- Short link between foot segment and toe of a robot's left leg. Datum: upper joint axis, middle plane; x toward the toe, y forward.
- Foot segment: two cheeks, 4 mm thick, 14 mm wide with round ends, inner faces 19 mm apart. They carry bushes for a 3 mm pin fixed in this link; the bushes' flanges, 0.75 mm thick, lie on the inner faces and leave 17.5 mm. The link must stop against them 20 degrees forward and 45 back.
- On the same pin, between them: a cord pulley 11.4 mm across and its guide, together 10 mm wide.
- Cord anchor: 3 mm pin at (9.2, 2).
- Three more cords, 1 mm thick, run through the link to the toe within 4 mm of the middle plane: one in front of the line between the two joints, two behind it.
- Toe: 3 mm pin at x 40, fixed in the toe; toe 18.2 mm wide, 15 mm high, turning 100 degrees up and 90 down.
- Toe encoder: outer face, two screws at x 30, y ±4.
- In stance about 0.6 Nm presses it on the forward stop.
- Two needed a year.

The link has to be narrow at one joint and wide at the other. At the upper joint two tongues, 17.2 mm over all, go between the foot segment's cheeks with a 10.4 mm slot for the pulley. At the toe it opens into a 19 mm fork with bushes.

Horns at front and rear reach 9 mm back over the edges of the foot segment and make the two stops. The front pair takes the stance: 0.3 Nm on each horn, 5 mm thick and 8.3 mm wide, is about 9 MPa. A small chamfer fills its root. The rear pair only ends the fold, so 3.4 mm is enough.

A web joins the two halves between the joints. A shallow cradle beside it holds the loose pulley on the axis until the pin is through, which saves the technician a third hand. The link is an ABS print made on edge, with the pivots reamed in line.

CAD program (FreeCAD, mm):

```python
"""First digit left."""

import math
import FreeCAD as App
import Part
from FreeCAD import Vector

DIGIT = 40
SNAP_RANGE = (-45, 20)
TOE_RANGE = (-90, 100)
PIN_D = 3
PIN_GRIP = 0.05
PIN_PRESS = PIN_D - PIN_GRIP
BUSH_D = 4.5
FORK_IN, FORK_OUT = 9.5, 13.5  # cheeks of the outer link
CHEEK = FORK_OUT - FORK_IN
INNER_OUT = 8.6
LEAD_IN = 0.3
TAPPING_PILOT = 1.7
END_PLAY = 0.2
FOOT_W = 14
DIGIT_SLOT, DIGIT_END_D, DIGIT_WEB, DIGIT_ANCHOR = 5.2, 15, (13, 27, -0.5, 3), (9.2, 2)
HORN_REACH, FRONT_HORN, REAR_HORN, HORN_ROOT = 9, 5, 3.4, 0.8  # the two stops of the snap joint; the front one bears the stance, and is thicker for its layers
CRADLE, CRADLE_H = (3.5, 3), 0.8  # holds the snap pulley on the axis until the pin is in
TOE_H = 15
SNAP_PULLEY_D = 11.4
HOLDER_W = 14
HOLDER_TAIL = 13
PAD_FROM = 7.4
PAD_H = 1.6
HOLDER_SCREWS = [(10, y) for y in (-4, 4)]
UP, DOWN = Vector(0, 0, 1), Vector(0, 0, -1)


def polar(r, angle, about=(0, 0)):
    return about[0] + r * math.cos(math.radians(angle)), about[1] + r * math.sin(math.radians(angle))


def block(xs, ys, zs):
    return Part.makeBox(*(abs(b - a) for a, b in (xs, ys, zs)), Vector(min(xs), min(ys), min(zs)))


def prism(points, z, height):
    corners = [Vector(x, y, z) for x, y in points]
    return Part.Face(Part.makePolygon(corners + corners[:1])).extrude(Vector(0, 0, height))


def round_corners(solid, corners, radius):
    """Fillet the upright edges that stand on the given corners."""
    edges = [e for e in solid.Edges if any(math.dist((e.CenterOfMass.x, e.CenterOfMass.y), c) < 0.01 for c in corners)]
    return solid.makeFillet(radius, edges)


def boss(at, along, d, length):
    return Part.makeCylinder(d / 2, length, Vector(*at), along)


def sink(at, along, d, depth):
    """A 90 degree countersink or lead-in, d across at its mouth."""
    return Part.makeCone(d / 2, d / 2 - depth, depth, Vector(*at), along)


def pivot(x, y, d, half):
    """A hole in line through both cheeks, with a lead-in on either face."""
    return [
        boss((x, y, half), DOWN, d, 2 * half),
        sink((x, y, half), DOWN, d + 2 * LEAD_IN, LEAD_IN),
        sink((x, y, -half), UP, d + 2 * LEAD_IN, LEAD_IN),
    ]


def make_first_digit_right():
    """Its two horns meet the edges of the foot segment: the front one in stance, the rear one when the foot has folded."""
    front, rear, r = 90 - SNAP_RANGE[1], -90 - SNAP_RANGE[0], FOOT_W / 2
    apex = polar(r / math.cos(math.radians((front - rear) / 2)), (front + rear) / 2)
    horns = [[polar(HORN_REACH, normal + turn, polar(out, normal)) for out in (r, r + thick)] for normal, turn, thick in ((front, 90, FRONT_HORN), (rear, -90, REAR_HORN))]
    raised = polar(TOE_H / 2, TOE_RANGE[1] + 90, (DIGIT, 0))

    end_r = DIGIT_END_D / 2
    outline = [(DIGIT, end_r), *horns[0][::-1], polar(r - 2, front + 75), polar(r - 2, rear - 75), *horns[1], (DIGIT - 10, -end_r), (DIGIT, -end_r)]
    tip = Part.Arc(Vector(DIGIT, -end_r, 0), Vector(DIGIT + end_r, 0, 0), Vector(DIGIT, end_r, 0)).toShape()
    profile = Part.Wire([Part.makePolygon([Vector(x, y, 0) for x, y in outline]), tip])
    side = Part.Face(profile).extrude(Vector(0, 0, FORK_OUT - DIGIT_SLOT))
    side = round_corners(side, [horn[1] for horn in horns], 1.5)
    side = side.fuse(boss((0, 0, 0), UP, 2 * (r - 0.5), FORK_OUT - DIGIT_SLOT)).removeSplitter()
    web = block(DIGIT_WEB[:2], DIGIT_WEB[2:], (-DIGIT_SLOT, DIGIT_SLOT))
    digit = web.multiFuse([side.translated(Vector(0, 0, z)) for z in (DIGIT_SLOT, -FORK_OUT)]).removeSplitter()

    # V notches for the foot segment's cheeks
    notch = prism([apex, polar(30, front + 90, polar(r, front)), polar(30, rear - 90, polar(r, rear))], 0, FORK_OUT - INNER_OUT)
    notch = round_corners(notch, [apex], 1)
    notch = notch.fuse(boss((0, 0, 0), UP, 2 * (r + 0.4), FORK_OUT - INNER_OUT)).removeSplitter()
    digit = digit.cut([notch.translated(Vector(0, 0, z)) for z in (INNER_OUT, -FORK_OUT)])

    added = []
    for way in (1, -1):  # a chamfer in the root of each front horn
        root = [
            Vector(*polar(r, front), way * INNER_OUT),
            Vector(*polar(r, front), way * (INNER_OUT + HORN_ROOT)),
            Vector(*polar(r - HORN_ROOT, front), way * INNER_OUT),
        ]
        face = Part.Face(Part.makePolygon(root + root[:1]))
        added.append(face.extrude(Vector(*polar(HORN_REACH / 2, front + 90), 0)))

    cradle = block((CRADLE[0], DIGIT_WEB[0]), (-CRADLE[1], CRADLE[1]), (-DIGIT_SLOT, -DIGIT_SLOT + CRADLE_H))
    added.append(cradle.cut(boss((0, 0, -DIGIT_SLOT + CRADLE_H), DOWN, SNAP_PULLEY_D + 2 * END_PLAY, CRADLE_H)))
    digit = digit.multiFuse(added).removeSplitter()

    # fork for the toe, whose floor stops it both ways
    fork = prism([(DIGIT - TOE_H / 2, -15), (DIGIT + 15, -15), (DIGIT + 15, 15), polar(16, TOE_RANGE[1], raised), raised, (DIGIT - TOE_H / 2, -2)], -FORK_IN, 2 * FORK_IN)
    fork = fork.fuse(boss((DIGIT, 0, -FORK_IN), UP, TOE_H + 0.8, 2 * FORK_IN)).removeSplitter()
    digit = digit.cut(fork)

    seat = block((DIGIT - HOLDER_TAIL, DIGIT - PAD_FROM), (-HOLDER_W / 2, HOLDER_W / 2), (FORK_OUT, FORK_OUT + PAD_H))
    digit = digit.fuse(seat).removeSplitter()

    holes = pivot(0, 0, PIN_PRESS, INNER_OUT)
    holes += pivot(*DIGIT_ANCHOR, PIN_PRESS, INNER_OUT)
    holes += pivot(DIGIT, 0, BUSH_D, FORK_OUT)
    for along, across in HOLDER_SCREWS:
        holes.append(boss((DIGIT - along, across, FORK_OUT + PAD_H), DOWN, TAPPING_PILOT, CHEEK + 1 + PAD_H))
    return digit.cut(holes).removeSplitter()


result = make_first_digit_right().mirror(Vector(0, 0, 0), UP)
Part.show(result)
```
